Each head of our air hammer hangs in a frame that an air cylinder pushes down on the rock. You are doing the top member, where the push comes in.

Two upright aluminium legs, 25 mm square, stand with their centres 106 mm apart. Their tops are cut at 45°, rising outward, and end level with the top of the frame. The cylinder's coupling sits on that top, midway between the legs, with an M12 stud 22 mm long pointing down. A small valve stands 27 mm below the same surface.

The cylinder pushes with 2,180 N and pulls with 1,960 N, while the hammer jolts the frame at every blow. Keep it light, because it travels with the head. Air is damp. Thirty a year.

The legs are mitred 25 mm square bar, so the top member is the same bar with matching 45° cuts. It is 6061-T6, sawn, tapped, welded to the legs and then anodised with them. No milling is needed.

At mid-height it measures 106 mm between the mitres, so it is 131 mm long on top and 81 mm underneath. The 25 mm depth takes the whole 22 mm stud and leaves 2 mm above the valve.

The M12 hole goes straight through at the middle, which is also where bending peaks. Taken as simply supported, the bar sees 2,180 × 106/4 = 58 N m. The section through the hole is (25 - 12) × 25²/6 = 1,354 mm³, which gives 43 MPa. That is modest for 6061-T6, and the hole lies away from the metal that the welds soften.

The long edges keep a 3 mm radius.

The part in CadQuery (millimetres):

```python
"""Yoke bar. It lies along z and +x is up; the origin is its middle, 12.5 below the top of the frame."""

import cadquery as cq

YOKE = 25
YOKE_EDGE = 3
LEG_X = 53

bar = cq.Workplane("XY").box(YOKE, YOKE, 2 * (LEG_X + YOKE)).edges("|Z").fillet(YOKE_EDGE)

# the 45 degree mitres cross the axis at z = -LEG_X and LEG_X
mitres = (
    cq.Workplane("XZ", origin=(0, YOKE, 0))
    .polyline(
        [
            (-YOKE, -(LEG_X - YOKE)),
            (YOKE, -(LEG_X + YOKE)),
            (YOKE, LEG_X + YOKE),
            (-YOKE, LEG_X - YOKE),
        ]
    )
    .close()
    .extrude(2 * YOKE)
)

coupling = cq.Workplane("YZ", origin=(-YOKE, 0, 0)).circle(12 / 2).extrude(2 * YOKE)  # M12 for the coupling

result = bar.intersect(mitres).cut(coupling)
```
